- Where it works: in the middle of a crossbar on a drone's folding stay, as the lower anchor of a small gas spring.
- Datum: the crossbar's axis, at mid-length.
- Crossbar: straight aluminium tube, 6 mm outside. The lug is slid on from one end, and must not turn or shift afterwards.
- Gas spring: a flat eye 4 mm thick and 8 mm wide, with a 4.1 mm hole for an M4 pivot parallel to the crossbar. The pivot lies 12 mm from the datum.
- Motion: the spring swings from 3° to 35° off the line through datum and pivot as the stay folds, once a landing.
- Load: 30 N of push along the spring.
- Exposed to rain and grass.
- 100 a year.

At 100 a year and 30 N, a sintered PA12 piece is enough. It is built so that the fork's outline lies in the layers.

A sleeve 30 mm long and 10 mm across is glued to the crossbar through a 6.3 mm bore. With the stay folded, the spring pushes 35° off the radial line. That twists the sleeve with 30 N × 12 mm × sin 35° = 0.2 N m. Over some 565 mm² of glue at 3 mm radius this is about 0.1 MPa.

The fork is 12 mm wide. Its 4.6 mm gap leaves 0.3 mm on each side of the eye, and 3.7 mm cheeks. The gap's floor lies 5.5 mm from the pivot and the eye reaches 4 mm, so 1.5 mm stays free. The gap is open fore and aft, and nothing stops the eye at either angle. A 4.3 mm hole takes the M4 bolt.

The model, in build123d:

```python
"""Strut lug. On the middle of the crossbar: a fork for the gas spring's eye."""

from build123d import *

GLUE_GAP = 0.3  # on a printed socket's diameter
BAR_D = 6
STRUT_LUG = 12
STRUT_EYE = 4
UP = (Align.CENTER, Align.CENTER, Align.MIN)
CUT = Mode.SUBTRACT
X = Vector(1, 0, 0)


def facing(origin, way):
    """A place whose z axis points that way."""
    return Location(Plane(origin=origin, z_dir=way))


def peg(start, way, d, length, mode=Mode.ADD):
    """A round boss, or a hole, from start."""
    with Locations(facing(start, way)):
        Cylinder(d / 2, length, align=UP, mode=mode)


def socket(mouth, way, d, depth, lead_in=0.5):
    """A hole with a lead-in chamfer."""
    peg(mouth, way, d, depth, CUT)
    with Locations(facing(mouth, way)):
        Cone(d / 2 + lead_in, d / 2, lead_in, align=UP, mode=CUT)


with BuildPart() as piece:
    peg(X * -15, X, BAR_D + 4, 30)
    with BuildSketch(Plane.YZ), Locations((0, STRUT_LUG / 2)):
        SlotCenterToCenter(STRUT_LUG, 11, rotation=90)
    extrude(amount=6, both=True)
    with Locations((0, 0, STRUT_LUG - 5.5)):
        Box(STRUT_EYE + 0.6, 20, 20, align=UP, mode=CUT)
    socket(X * -15, X, BAR_D + GLUE_GAP, 30)
    peg((-10, 0, STRUT_LUG), X, 4.3, 20, CUT)

result = piece.part
```
